The barrel joins a painting robot's bell elbow to its air turbine. Datum: the elbow's end face, 140 mm across, positive towards the spray. The elbow has an M130x1.5 thread, 15 mm deep.

The turbine's body is 60 mm across and reaches 80 mm back from its flange, which is 78 mm across and must seat at +124 mm. An air shroud, 118 mm outside with an M104x1.5 thread 16 mm deep, screws on from the front and clamps that flange. Shaping air comes by a hose fitting with an M6 stud, 12 mm long, from inside, and must leave on the seat face between 78 and 96 mm diameter. Eleven lines plug into the turbine's back. The turbine weighs 0.8 kg and is earthed by a wire at its back. Paint, thinner and daily wiping; zone 1. 400 a year.

Acetal stands up to thinner, needs no paint and is light at the end of the arm. Plain acetal can hold static charge, though, and daily wiping charges it. Without a charge test, IEC 60079-0 allows 100 cm² of such a surface in zone 1 with IIA or IIB vapours; the barrel shows about 460 cm², 4.6 times as much. So the barrel is made of carbon-filled conductive acetal, with a surface resistance under 1 GΩ, which drains through the seat to the earthed turbine. The barrel still has to be tested for zone 1 before release.

The barrel is turned from hollow bar, with a male thread at each end and an undercut, 1.2 mm deep, behind each. A 116 mm bore leaves room for the lines and for fingers, and still 5.8 mm of wall at the rear undercut.

A thick nose, 36 mm long and bored 60.4 mm, guides the turbine's body, and its front face is the seat at +124 mm. The shaping air gets its own 5 mm hole through this nose, at 43.5 mm radius, so it comes out just outside the turbine's flange. Its inner end is tapped M6, 14 mm deep, for the fitting. Outside, the barrel tapers from 136 to 120 mm to meet the shroud.

CAD program (build123d, mm):

```python
"""Bell barrel, of carbon-filled conductive acetal, surface resistance under 1 GΩ. z points towards the spray; its zero is the elbow's knee, 62 mm behind the elbow's end face."""

from build123d import *

PITCH = {3: 0.5, 4: 0.7, 5: 0.8, 6: 1, 8: 1.25, 10: 1.5, 12: 1.75, 16: 2, 20: 2.5}
BELL_KNEE = 74
BELL_D = 140
MOUNT_T = 12
BELL_PITCH = 1.5
BELL_BARREL = ((140, 78), (132, 110), (136, 114), (136, 138), (120, 170))  # diameter, distance from the knee
BELL_NOSE = BELL_BARREL[-1][1]
BARREL_THREAD = 130
BARREL_STEM = 15
BARREL_BORE = 116
SHROUD_THREAD = 104
SHROUD_SOCKET = 16
TURBINE_D = 60
BARREL_FLOOR = 150
SHAPING_R = 43.5
NIPPLE_STEM = 12
FLIP = Rot(180, 0, 0)
DOWN = (Align.CENTER, Align.CENTER, Align.MAX)
CUT = Mode.SUBTRACT


def lift(z):
    return Pos(0, 0, z)


def rounded(*corners):
    """A polygon of (x, y, corner radius)."""
    with BuildSketch() as outline:
        Polygon(*[corner[:2] for corner in corners], align=None)
        for x, y, radius in corners:
            if radius:
                fillet(outline.vertices().sort_by_distance((x, y, 0))[0], radius)
    return outline.sketch


def half_section(*points):
    """The section of a round body, through (diameter, z)."""
    return Plane.XZ * rounded(*[(d / 2, z, 0) for d, z in points])


def drill(places, d, depth, above=0):
    with Locations(*[p * lift(above) for p in places]):
        Cylinder(d / 2, depth + above, align=DOWN, mode=CUT)


def tap(places, size, depth, pitch=None, through=False):
    """Tapped holes; a blind one is drilled three pitches deeper."""
    pitch = pitch or PITCH[size]
    drill(places, size, depth)
    if not through:
        drill(places, round(size - pitch + 0.01, 1), depth + 3 * pitch)


BELL_ROOT = MOUNT_T - BELL_KNEE
BELL_RELIEF = 5
BELL_UNDERCUT = 1.6 * BELL_PITCH
SHAPING_PORT = Pos(0, SHAPING_R, BARREL_FLOOR) * FLIP

seat, tip, nose = -BELL_ROOT, BELL_NOSE + SHROUD_SOCKET, TURBINE_D + 0.4
stem = [(BARREL_THREAD, seat - BARREL_STEM), (BARREL_THREAD, seat - 4), (BARREL_THREAD - BELL_UNDERCUT, seat - 4), (BARREL_THREAD - BELL_UNDERCUT, seat)]
spout = [(SHROUD_THREAD - BELL_UNDERCUT, BELL_NOSE), (SHROUD_THREAD - BELL_UNDERCUT, BELL_NOSE + BELL_RELIEF), (SHROUD_THREAD, BELL_NOSE + BELL_RELIEF), (SHROUD_THREAD, tip)]
bore = [(nose, tip), (nose, BARREL_FLOOR), (BARREL_BORE - 8, BARREL_FLOOR), (BARREL_BORE, BELL_NOSE - 40), (BARREL_BORE, seat - BARREL_STEM)]
with BuildPart() as barrel:
    revolve(half_section(*stem, (BELL_D, seat), *BELL_BARREL, *spout, *bore), Axis.Z)
    tap([SHAPING_PORT], 6, NIPPLE_STEM + 2)
    drill([SHAPING_PORT], 5, tip - BARREL_FLOOR)

result = barrel.part
```
